Steel towers arrive with square pads on their inner faces, where a transport spreader bore. Once the towers stand, the pads' threads are open at shin height, 285 mm above a laboratory floor, and need covering.

Datum: centre of the pad's face, u level.
- Pad: 200 x 200 mm, corners of radius 20, 20 mm thick.
- Two M8 threads run through it at u ±70, on the level centre line.
- At one pad an upright post passes 15 mm in front of the face, from u = 35 to 75. Cover and screw heads must stay behind it.
- M8 cap screws have heads 8 mm high.
- No load but knocks from shoes and trolleys.
- Yearly need: 8, all alike.

The post decides the thickness. One screw lies right behind it, and its head takes 8 of the 15 mm. A 6 mm plate brings the stack to 14 mm and leaves 1 mm free; 8 mm plate would touch.

6 mm of S355 is stiff enough to lie flat between two screws and to take a kick. It is laser cut with its two 9 mm holes in one pass, so nothing needs machining.

The outline repeats the pad, 200 mm square with 20 mm corners, so no edge stands out to catch clothing. An M8 x 20 screw reaches 14 mm into the pad and does not come through its back.

The part in CadQuery (millimetres):

```python
"""Pad cover."""

import cadquery as cq

CLEAR = {3: 3.4, 4: 4.5, 5: 5.5, 6: 6.6, 8: 9, 10: 11, 12: 13.5, 16: 17.5, 20: 21, 24: 26}
SHIPPING_PAD = 200
SHIPPING_SCREWS = [(-70, 0), (70, 0)]

result = (
    cq.Workplane("XY")
    .box(SHIPPING_PAD, SHIPPING_PAD, 6, centered=(True, True, False))
    .edges("|Z")
    .fillet(20)
    .faces(">Z")
    .workplane(origin=(0, 0, 6))
    .pushPoints(SHIPPING_SCREWS)
    .hole(CLEAR[8])
)
```
